- Connects a sheet-steel nozzle to the outlet of a cast air valve.
- Datum: the valve's port face, z outward. The port is Rp1, tapped 26 mm deep, with a 26 mm passage behind it.
- An R1 taper thread should enter about 15 mm, and up to 18.5 mm at worst. It must seal and let the nozzle be turned level.
- The nozzle's root is a round steel tube end, 45 mm outside with a 1.5 mm wall, at z = 30. It is joined for good and must be centred.
- Up to 10 bar. If the mouth is blocked, about 0.9 kN pulls on the thread.
- The flow must not be choked, and should widen smoothly to the nozzle.
- Wet air, outdoor knocks. 4,000 a year.

The spigot must weld to a steel nozzle and carry a strong thread, so it is turned from thick mild steel tube, S235.

Full thread runs 19.1 mm from the tip, enough for the deepest make-up. The shoulder follows at 22.5 mm, so at 15 mm engaged it stands 7.5 mm off the port and the taper can wedge freely. Sealant closes the thread over a range of turns, which lets the nozzle be set level. The weakest section is at the thread's outer end, where the bore already widens: about 120 mm² of steel remains, so 0.9 kN gives only about 8 MPa.

The bore starts at the passage's 26 mm and opens to 38 mm over 22 mm of length. Only at its end does it step outward, to the nozzle's 42 mm.

A 46 mm collar ends at z = 30 and takes the nozzle's weld. Beyond it a plug 41.7 mm across and 6 mm long slips inside the nozzle's 42 mm root and centres it.

The model, in CadQuery:

```python
"""Spigot. The valve's face is z = 0; the nozzle is welded to the collar."""

import cadquery as cq

R1 = 33.25
R1_ENGAGED = 15
EDGE = 0.4  # lead-in on small ends
HOLE_PLAY = 0.3
PIPE_D, PIPE_EDGE, RUN_OUT = 38, 1, 7.5  # the washout stays outside the port, and the threading tool clear of the shoulder
PIPE_BORE, PIPE_LEAD, PIPE_STUD = 26, 1.5, R1_ENGAGED + RUN_OUT
SPIGOT_L = 14
COLLAR_L = 16
COLLAR_D = 46
NOZZLE_D = 45
NOZZLE_T = 1.5
SPIGOT_PLUG = 6
SPIGOT_MOUTH = 38
SPIGOT_PLUG_D = NOZZLE_D - 2 * NOZZLE_T - HOLE_PLAY


def turned(*points):
    """A solid of revolution about z through (radius, z) points."""
    return cq.Workplane("XZ").polyline(points).close().revolve(360, (0, 0, 0), (0, 1, 0))


R1_STUD = [(R1 - 2 * PIPE_LEAD, 0), (R1, PIPE_LEAD), (R1, PIPE_STUD), (PIPE_D - 2 * PIPE_EDGE, PIPE_STUD), (PIPE_D, PIPE_STUD + PIPE_EDGE)]
SPIGOT_BORE = [(SPIGOT_MOUTH, SPIGOT_L + COLLAR_L + SPIGOT_PLUG), (SPIGOT_MOUTH, SPIGOT_L + COLLAR_L / 2), (PIPE_BORE, 0), (PIPE_BORE, -R1_ENGAGED)]  # diameter, z

collar, plug = SPIGOT_L + COLLAR_L, SPIGOT_PLUG_D / 2

result = turned(*[(d / 2, back - R1_ENGAGED) for d, back in R1_STUD], (PIPE_D / 2, SPIGOT_L), (COLLAR_D / 2 - PIPE_EDGE, SPIGOT_L), (COLLAR_D / 2, SPIGOT_L + PIPE_EDGE), (COLLAR_D / 2, collar),
                (plug, collar), (plug, collar + SPIGOT_PLUG - EDGE), (plug - EDGE, collar + SPIGOT_PLUG), *[(d / 2, z) for d, z in SPIGOT_BORE])
```
